- Frame that holds an oil sight glass in the end wall of an oil box and shows the permitted levels.
- Datum: centre of the glass, on its outer face.
- Glass: upright, 110.5 × 30.5 × 8, round-ended. Its face is level with the floor of a pocket, 39 × 143 and 4 deep, with corners of about 8. Nothing should stand out of the pocket.
- Two tapped M6 holes in the pocket's floor, 61 above and below.
- Oil levels to mark: 6 below and 41 above. Both must be visible in the glass.
- From behind, an O-ring 22 wide and 102 long presses the glass outward with up to 1 kN (estimate). Oil at 0.5 bar adds 107 N.
- Indoor use, 65 °C, wiped with oily rags.
- 3,000 a year.

The frame carries a steady push from the glass and has to show marks that don't wear off. Die-cast A380 gives the window, the screw seats and the marks in one shot, and paint finishes it.

The outline is 38 × 142, 0.5 inside the pocket all round, and 4 thick to end level with the wall. At the front the window is 15 wide and 95 long, so it passes both marks. Its sides flare 10° outward, which lets in light and frees the die.

The glass is much stiffer than the frame, so it bears near its ends, about 9 from the screws. Half of 1,107 N at that lever also bends the rails beside the window. At a level mark their section is some 54 mm³, which gives about 92 MPa; the alloy yields at about 160.

The level marks are grooves 1.2 wide and 0.4 deep across both rails, so they can be read beside the oil.

The model, in OpenSCAD:

```openscad
// Bezel, drawn in the pump's coordinates: x runs into the oil box, z up.
// The datum, the centre of the glass's outer face, lies at (-198, 40, -2).

$fn = 96;

BOX_L = 202;
GLASS_Y = 40;
GLASS_Z = -2;
GLASS_SPAN = 80;
BEZEL_T = 4;
OIL_MARKS = [-8, 39];  // levels of 0.75 and 1.05 litres
BEZEL_W = 38;
BEZEL_H = 142;
BEZEL_R = 8;
BEZEL_SCREWS = [for (z = [-61, 61]) [GLASS_Y, GLASS_Z + z]];
GLASS_W = 15;
MARK_H = 1.2;
MARK_DEPTH = 0.4;
SCREW_R = 3.3;
SCREW_HEAD_R = 6.72;
eps = 0.01;

// Puts (x, y) on the bezel's front as (y, z), with z running into the box.
module on_front() {
    translate([-BOX_L, 0, 0]) rotate([90, 0, 90]) children();
}

// Rounded plate, narrowing by 1 degree toward its front.
module plate() {
    for_x = BEZEL_W / 2 - BEZEL_R;
    for_y = BEZEL_H / 2 - BEZEL_R;
    translate([GLASS_Y, GLASS_Z, 0])
        hull()
            for (x = [-for_x, for_x], y = [-for_y, for_y])
                translate([x, y, 0])
                    cylinder(h = BEZEL_T, r1 = BEZEL_R - BEZEL_T * tan(1), r2 = BEZEL_R);
}

// Window for the glass, narrowing by 10 degrees inward.
module glass_window() {
    hull()
        for (s = [-1, 1])
            translate([GLASS_Y, GLASS_Z + s * GLASS_SPAN / 2, -eps])
                cylinder(h = BEZEL_T + 2 * eps,
                         r1 = GLASS_W / 2 + eps * tan(10),
                         r2 = GLASS_W / 2 - (BEZEL_T + eps) * tan(10));
}

// Engraved level line with walls at 15 degrees.
module oil_mark() {
    size = [BEZEL_W - 8, MARK_H];
    top = [for (s = size) s + 2 * eps * tan(15)];
    floor_size = [for (s = size) s - 2 * MARK_DEPTH * tan(15)];
    translate([0, 0, -eps])
        linear_extrude(height = MARK_DEPTH + eps,
                       scale = [floor_size[0] / top[0], floor_size[1] / top[1]])
            square(top, center = true);
}

module countersunk_hole() {
    translate([0, 0, -eps]) {
        cylinder(h = BEZEL_T + 2 * eps, r = SCREW_R);
        cylinder(h = SCREW_HEAD_R + eps, r1 = SCREW_HEAD_R + eps, r2 = 0);
    }
}

on_front()
    difference() {
        plate();
        glass_window();
        for (z = OIL_MARKS)
            translate([GLASS_Y, z, 0]) oil_mark();
        for (p = BEZEL_SCREWS)
            translate([p[0], p[1], 0]) countersunk_hole();
    }
```
